Two flanged ball bearings, 8 × 19 × 6 mm, carry a robot's wheel shaft in a cheek 22 mm thick; each flange, 1.5 mm thick, lies outside the cheek, and this part keeps the two inner rings apart. The shaft measures 8.004 mm at the bearings and the inner rings are 11.1 mm across, pressed on one after the other, while the outer rings slide in the bore. The press force must not cross the balls and the flanges must not clamp the cheek, in a dry indoor robot built with 40 of these spacers a year.

Length is the size that matters. Each bearing reaches 6 − 1.5 = 4.5 mm into the cheek, so with both flanges touching it the inner rings stand 22 − 9 = 13.0 mm apart. At these sizes the spacer is 13.1 mm long. The flanges then have 0.1 mm of float, and the second ring's press force runs through the spacer into the first ring instead of through the balls.

That holds only at nominal sizes. A bearing of the normal class may be 0.12 mm narrower than 6 mm, and two such bearings leave 22 − 2 × 4.38 = 13.24 mm between the rings. A spacer of 13.1 mm would then be 0.14 mm short: the flanges would clamp the cheek, and the press force would cross the balls. So I fit each spacer to its own cheek and bearings. Measure the cheek and how far each of the two bearings reaches in past the flange; the length is the cheek less both reaches, plus 0.1 mm, held to ±0.03 mm, which leaves 0.07 to 0.13 mm of float. Keep the spacer with the cheek and bearings that it was measured for. The model below works the length out from these three measurements; the nominal sizes stand in it until they are entered.

One longer spacer for all won't do: a clip on the shaft sits only 0.1 mm behind the second ring, and with bearings of full width the ring would cover part of the clip's groove. A thick cheek would do the same, so I ask its designer to keep it no thicker than 22.05 mm.

The bore is 8.1 mm, which slips over the 8.004 mm seat. The outside is 11 mm, just under the rings' 11.1 mm, so the spacer backs almost the whole ring face and can't rub on a shield or an outer ring.

It is a plain sleeve of 303 stainless steel, which cuts cleanly and needs no coating. It is faced, drilled and parted off a little long from 11 mm bright bar, whose skin stays as the outside, faced at the other end to its measured length, and then tumbled to take off the burrs.

The model, in FreeCAD:

```python
"""Bearing spacer."""

import FreeCAD as App
import Part
from FreeCAD import Vector

OUTER_CHEEK = 22  # nominal: enter the measured thickness for each spacer
BEARING_REACHES = (4.5, 4.5)  # of the two bearings, in past the flange; nominal: enter the measured ones for each spacer
BEARING_FLOAT = 0.1  # the spacer between the inner rings keeps the flanges so much wider apart than the cheek is thick
SPACER_BORE, SPACER_L = 8.1, OUTER_CHEEK + BEARING_FLOAT - sum(BEARING_REACHES)  # the length is held to 0.03 either way
SHOULDER_D = 11

spacer = Part.makeCylinder(SHOULDER_D / 2, SPACER_L, Vector(0, 0, -SPACER_L))
spacer = spacer.cut(Part.makeCylinder(SPACER_BORE / 2, SPACER_L + 2, Vector(0, 0, -SPACER_L - 1)))

result = spacer
Part.show(result)
```
